- Job: close the inner side of a small robot's gear case and carry the inner end of its output shaft.
- Datum, in mm: x outward from the robot's middle plane, y rearward, z above the floor.
- The case's rim lies at x 4.9. It offers 1.5 mm dowels at (9.2, 27.1) and (22.9, 14.4), reaching to x 3.6, and 1.35 mm pilot holes at (6.7, 11.9) and (21.6, 17.6).
- Shaft: 2 mm journal at (15, 12.5), in a 2 × 5 × 3 bush from x 4.5; 433 rpm, up to 16 N.
- Gear pins, 1.5 mm, fixed in the case: one at (16.86, 24.74) ends at x 3.9, one at (11.2, 19.08) at x 5.6.
- Gears on them, 12.5 across, start at x 5.7 and 8.5 and need 0.2 of play at this end.
- Room: chassis from x 2.7 inward, belly cover up to about z 6 under the shaft.
- Greased inside; hair outside.
- Yearly need: 100,000.

Four pins and dowels enter this cover at once, and the case already fixes the gear pins. So all four holes are 1.6 mm wide, 0.1 mm over the pins, and the upper dowel gets a short slot. The cover then goes on without binding.

It is injection moulded in PA6-GF30, a 1.3 mm plate that follows the case's outline. Glass-filled nylon stays stiff round the pressed bush and stands its oil. At 16 N the journal bears 16 / (2 × 3) = 2.7 MPa.

The bush is pressed in by 0.03 mm. A ring 0.1 mm narrower than the bush closes behind it, so it can't creep out.

Bosses round the gear pins end at x 5.5 and 8.3, which gives each gear its 0.2 mm of play at this end without washers. The longer boss is scalloped where the first gear's rim passes. The lower edge is trimmed to the belly cover.

The part in OpenSCAD (millimetres):

```openscad
// Left gear cover.

$fn = 96;
eps = 0.01;

DRAFT = 1.0;
BELLY_WALL = 1.2;
BELLY_ROWS = [[-36, 9.6, 12.4], [-24, 7.0, 8.8], [-12, 5.7, 6.5], [0, 4.9, 5.3], [12, 4.6, 4.8], [24, 5.4, 6.2], [36, 9.8, 12.6]];  // y, keel, edge
AXLE_Y = 15;
AXLE_Z = 12.5;
MODULE = 0.4;
SHIFT = 0.35;
PINION_TEETH = 10;
CLUSTER_TEETH = 30;
OUTPUT_TEETH = 28;
TRAIN_BEARINGS = [120, 45, 100];  // from each gear to the next faster one, degrees up from the rear
FIRST_CLUSTER_X = 5.7;
SECOND_CLUSTER_X = 8.5;
GEAR_PIN_D = 1.5;
GEAR_PIN_XS = [3.9, 5.6];
GEAR_ROOM = 0.5;
CASE_WALL = 1.1;
JOURNAL_D = 2;
INNER_BUSH = [2, 5, 3];
BUSH_PRESS = 0.03;
LEAD_IN = 0.3;
END_PLAY = 0.2;
MOTOR_SCREW_SPAN = 9;
FRAME_X0 = 14;
COVER_X0 = 3.6;
COVER_X1 = 4.9;
INNER_BUSH_X = 4.5;
BUSH_RING = 0.1;
COVER_SCREWS = [[6.7, 11.9], [21.6, 17.6]];
DOWELS = [[9.2, 27.1], [22.9, 14.4]];
DOWEL_D = 1.5;
DOWEL_EAR_D = 3.2;
DOWEL_SLOT = 0.2;
COVER_PLAY = 0.1;
SMALL_CLEAR = 2.0;

function step(point, distance, bearing) = point + distance * [cos(bearing), sin(bearing)];

function tip_radius(teeth) = MODULE * (teeth / 2 + 1 + (teeth == PINION_TEETH ? SHIFT : -SHIFT));

AXLE = [AXLE_Y, AXLE_Z];
SECOND_AXIS = step(AXLE, MODULE * (OUTPUT_TEETH + PINION_TEETH) / 2, TRAIN_BEARINGS[0]);
FIRST_AXIS = step(SECOND_AXIS, MODULE * (CLUSTER_TEETH + PINION_TEETH) / 2, TRAIN_BEARINGS[1]);
MOTOR_AXIS = step(FIRST_AXIS, MODULE * (CLUSTER_TEETH + PINION_TEETH) / 2, TRAIN_BEARINGS[2]);
GEAR_PINS = [FIRST_AXIS, SECOND_AXIS];
GEAR_POCKETS = [[AXLE, OUTPUT_TEETH], [SECOND_AXIS, CLUSTER_TEETH], [FIRST_AXIS, CLUSTER_TEETH]];

// Smooth cubic curve through the points p, spaced by chord length.
function chord(p, i) = i == 0 ? 0 : chord(p, i - 1) + norm(p[i] - p[i - 1]);

function divided(p, t, i, j) =
    i == j ? p[i] : (divided(p, t, i + 1, j) - divided(p, t, i, j - 1)) / (t[j] - t[i]);

// Tangents that make the curvature continuous; the two end tangents stay.
function relax(p, t, m, rounds) =
    rounds == 0 ? m : relax(p, t, [
        for (i = [0 : len(p) - 1])
            i == 0 || i == len(p) - 1 ? m[i] :
            let (a = t[i] - t[i - 1], b = t[i + 1] - t[i])
            (3 * (b * divided(p, t, i - 1, i) + a * divided(p, t, i, i + 1))
                - b * m[i - 1] - a * m[i + 1]) / (2 * (a + b))
    ], rounds - 1);

function spline(p, steps = 32) =
    let (
        n = len(p) - 1,
        t = [for (i = [0 : n]) chord(p, i)],
        first = divided(p, t, 0, 1)
            + divided(p, t, 0, 2) * (t[0] - t[1])
            + divided(p, t, 0, 3) * (t[0] - t[1]) * (t[0] - t[2]),
        last = divided(p, t, n - 1, n)
            + divided(p, t, n - 2, n) * (t[n] - t[n - 1])
            + divided(p, t, n - 3, n) * (t[n] - t[n - 1]) * (t[n] - t[n - 2]),
        m = relax(p, t, [for (i = [0 : n]) i == 0 ? first : i == n ? last : [0, 0]], 40)
    )
    concat([
        for (i = [0 : n - 1], k = [0 : steps - 1])
            let (u = k / steps, v = 1 - u, h = t[i + 1] - t[i])
            p[i] * (1 + 2 * u) * v * v + m[i] * h * u * v * v
                + p[i + 1] * u * u * (3 - 2 * u) - m[i + 1] * h * u * u * v
    ], [p[n]]);

// Round bosses or cored holes along the normal: d across at the tip, wider toward the root.
module post(spots, d, root, tip, draft = 0) {
    wide = d / 2 + abs(tip - root) * tan(draft);
    for (spot = spots)
        translate([spot[0], spot[1], min(root, tip)])
            cylinder(r1 = tip > root ? wide : d / 2, r2 = tip > root ? d / 2 : wide, h = abs(tip - root));
}

// Chamfers the mouth of a hole that runs against the normal.
module lead_in(spots, d, mouth) {
    post(spots, d - 0.2, mouth + eps, mouth - LEAD_IN - 0.1, 45);
}

module slot(span, d) {
    hull()
        for (x = [-span / 2, span / 2])
            translate([x, 0]) circle(d = d);
}

// The three gear pockets and the motor's, grown by wall.
module gear_case(wall) {
    for (gear = GEAR_POCKETS)
        translate(gear[0]) circle(r = tip_radius(gear[1]) + GEAR_ROOM + wall);
    translate(MOTOR_AXIS) slot(MOTOR_SCREW_SPAN - 2.4, 6.4 + 2 * wall);
}

// What the belly cover takes up, seen from the side.
module belly_room() {
    edge = [for (row = BELLY_ROWS) [row[0], row[2] + BELLY_WALL + 0.25]];
    polygon(concat(spline(edge), [[edge[len(edge) - 1][0], -5], [edge[0][0], -5]]));
}

module plate() {
    translate([0, 0, COVER_X0])
        linear_extrude(COVER_X1 - COVER_X0)
            difference() {
                union() {
                    gear_case(CASE_WALL);
                    for (spot = COVER_SCREWS) translate(spot) circle(d = 4.2);
                    for (spot = DOWELS) translate(spot) circle(d = DOWEL_EAR_D);
                }
                belly_room();
            }
}

seat = (INNER_BUSH[1] - BUSH_PRESS) / 2;
ring = (INNER_BUSH[1] - BUSH_RING) / 2;
end = INNER_BUSH_X + INNER_BUSH[2];

module cover() {
    difference() {
        union() {
            difference() {
                union() {
                    plate();
                    post([AXLE], INNER_BUSH[1] + 2.2, COVER_X1 - eps, end + 0.5, DRAFT);
                    post([SECOND_AXIS], 4, COVER_X1 - eps, SECOND_CLUSTER_X - END_PLAY);
                }
                post([FIRST_AXIS], 2 * tip_radius(CLUSTER_TEETH) + 0.6, COVER_X1, SECOND_CLUSTER_X);  // clears the first gear
            }
            post([FIRST_AXIS], 3.4, COVER_X1 - eps, FIRST_CLUSTER_X - END_PLAY);
            post([FIRST_AXIS], 3.6, COVER_X0 + eps, COVER_X0 - 0.4);
        }

        // the bush's seat; a ring in its mouth closes behind the bush
        translate(AXLE)
            rotate_extrude()
                polygon([
                    [0, INNER_BUSH_X], [seat, INNER_BUSH_X], [seat, end - 0.25],
                    [ring, end - 0.1], [ring, end + 0.1], [seat + 0.2, end + 0.5],
                    [seat + 0.2, FRAME_X0], [0, FRAME_X0]
                ]);
        post([AXLE], JOURNAL_D + 0.6, 0, FRAME_X0);

        gears = [FIRST_CLUSTER_X, SECOND_CLUSTER_X];
        for (i = [0, 1]) {
            post([GEAR_PINS[i]], GEAR_PIN_D + COVER_PLAY, GEAR_PIN_XS[i] - 0.1, FRAME_X0);
            lead_in([GEAR_PINS[i]], GEAR_PIN_D + COVER_PLAY, gears[i] - END_PLAY);
        }

        post([DOWELS[1]], DOWEL_D + COVER_PLAY, COVER_X0 - eps, COVER_X1 + eps);
        // the upper dowel stands in a slot, so that the two can't bind
        translate([DOWELS[0][0], DOWELS[0][1], COVER_X0 - eps])
            rotate(atan2(DOWELS[1][1] - DOWELS[0][1], DOWELS[1][0] - DOWELS[0][0]))
                linear_extrude(COVER_X1 - COVER_X0 + 2 * eps)
                    slot(DOWEL_SLOT, DOWEL_D + COVER_PLAY);
        post(COVER_SCREWS, SMALL_CLEAR, COVER_X0 - eps, COVER_X1 + eps);
    }
}

// drawn in the side view (y, z), built up along x
rotate([90, 0, 90]) cover();
```
